A bought junction box, 135 × 106 mm, sits on a saddle that has a weight-saving pocket in its top. The pocket must be shut, and the box needs a flat seat.

Datum: centre of the box, on the saddle's top.

- Saddle top: x −82.5 to 77.5 mm, with M4 threads at x ±52, y ±34 for the box's own screws, which reach 13 mm below its underside.
- Pocket: x ±40.5, y −48 to 56.
- An air tube rises from the pocket into the box through a 12 mm hole at x 19.5, y 40.
- A spare M4 fixing point is wanted at x −90.5, y −13, past the saddle's left end. Until it is used, a screw, washer and nut fill it, with the nut underneath.
- In front an upstand begins at y −77; behind, a hood begins at y 85.
- Moves at 1 m/s; the load is only the light box and its cables.
- In view beside the white box; 200 a year.

The pocket reaches y 56, but the box ends at y 53 and would leave a slit open. The plate runs from y −54 to 64, so it laps the pocket by 6 mm in front and 8 mm behind. It stays well clear of the upstand and the hood.

Along x it is 191 mm long and stands out past the saddle on both sides. The 4.5 mm hole near its left end is the spare fixing point; it lies 8 mm past the saddle, so that its nut has room below.

Four 4.5 mm holes let the box's own screws clamp box and plate together, so the plate needs no fastening of its own. The 12 mm hole for the air tube lines up with the one in the box.

It is a flat piece of 5052-H32, 3 mm thick, which stays flat under the box and adds under 0.2 kg to the moving saddle. It is laser cut, tumbled so that no edge harms the tube, and powder coated white.

CAD program (CadQuery, mm):

```python
"""Box plate. Origin under the middle of the junction box."""

import cadquery as cq

CLEARANCE = {4: 4.5}
BOX_PLATE_X, BOX_PLATE_Y, BOX_PLATE_T = (-195, -4), (-52, 66), 3
BOX_PLATE_SPARE = (-188, -11)
JUNCTION_AT = (-97.5, 2)
JUNCTION_FEET = (52, 34)
JUNCTION_AIR_Y, JUNCTION_AIR_D = 40, 12
AIR_X = -100 + 22

x, y = JUNCTION_AT
width = BOX_PLATE_X[1] - BOX_PLATE_X[0]
depth = BOX_PLATE_Y[1] - BOX_PLATE_Y[0]

result = (
    cq.Workplane("XY")
    .box(width, depth, BOX_PLATE_T, centered=False)
    .translate((BOX_PLATE_X[0] - x, BOX_PLATE_Y[0] - y, 0))
    .edges("|Z")
    .fillet(4)
    .faces(">Z")
    .workplane(origin=(0, 0, BOX_PLATE_T))
    .rarray(2 * JUNCTION_FEET[0], 2 * JUNCTION_FEET[1], 2, 2)
    .hole(CLEARANCE[4])
    .pushPoints([(BOX_PLATE_SPARE[0] - x, BOX_PLATE_SPARE[1] - y)])
    .hole(CLEARANCE[4])
    .pushPoints([(AIR_X - x, JUNCTION_AIR_Y)])
    .hole(JUNCTION_AIR_D)
)
```
